An excavator model's stick carries two dummy hydraulic couplers, one on each flank, where an attachment's hoses would plug in. They should look like bright metal fittings.

Datum: the front face of the clip that holds the coupler, on its hole's axis.

- The clip is 1.5 mm thick with a 1.85 mm hole. The coupler is pushed in from the front.
- A 1 mm cord, the dummy hose, is glued into the rear end.
- Ahead of the clip, the stick's side plate lies 1.6 mm from the axis.
- The hose may tug lightly when the arm moves; no other load.
- Indoors, handled occasionally. 50 a year.

The side plate allows a radius of 1.6 mm, so the coupler is turned from 3 mm aluminium bar and clears it by 0.1 mm. Aluminium 6061 turns cleanly and is left bright, as a real fitting would look.

The front 5.5 mm keeps the bar's full diameter and needs no turning. Behind it a 2.5 mm section, 4 mm long, reads as the nut. Its rear face is the shoulder that meets the clip and sets the depth.

The tail is 1.8 mm in diameter and 5.5 mm long. It passes through the clip, where it is glued, and stands 4 mm out behind. A groove 0.5 mm wide, 1 mm behind the clip, separates what look like nut and ferrule.

The rear end is drilled 1.05 mm wide and 2 mm deep for the cord. That leaves a wall of nearly 0.4 mm, enough in metal for a glued hose that only tugs lightly.

The part in FreeCAD (millimetres):

```python
"""Coupler."""

import FreeCAD as App
import Part
from FreeCAD import Vector

CLIP_T = 1.5
HOSE_HOLE = 1.05
HOSE_DEPTH = 2
FITTING_D = 1.8
RING_D = 1.4
RING_Z = 1
RING_W = 0.5
COUPLER_D, COUPLER_L, COUPLER_NUT, COUPLER_NUT_L, COUPLER_TAIL = 3, 9.5, 2.5, 4, 5.5

neck_z = CLIP_T + RING_Z

body = Part.makeCylinder(COUPLER_D / 2, COUPLER_L - COUPLER_NUT_L, Vector(0, 0, -COUPLER_L))
nut = Part.makeCylinder(COUPLER_NUT / 2, COUPLER_NUT_L, Vector(0, 0, -COUPLER_NUT_L))
neck = Part.makeCylinder(FITTING_D / 2, neck_z)
# The groove between nut and ferrule.
groove = Part.makeCylinder(RING_D / 2, RING_W, Vector(0, 0, neck_z))
ferrule = Part.makeCylinder(
    FITTING_D / 2, COUPLER_TAIL - neck_z - RING_W, Vector(0, 0, neck_z + RING_W)
)
hose_hole = Part.makeCylinder(HOSE_HOLE / 2, HOSE_DEPTH, Vector(0, 0, COUPLER_TAIL - HOSE_DEPTH))

result = body.multiFuse([nut, neck, groove, ferrule]).cut(hose_hole).removeSplitter()
Part.show(result)
```
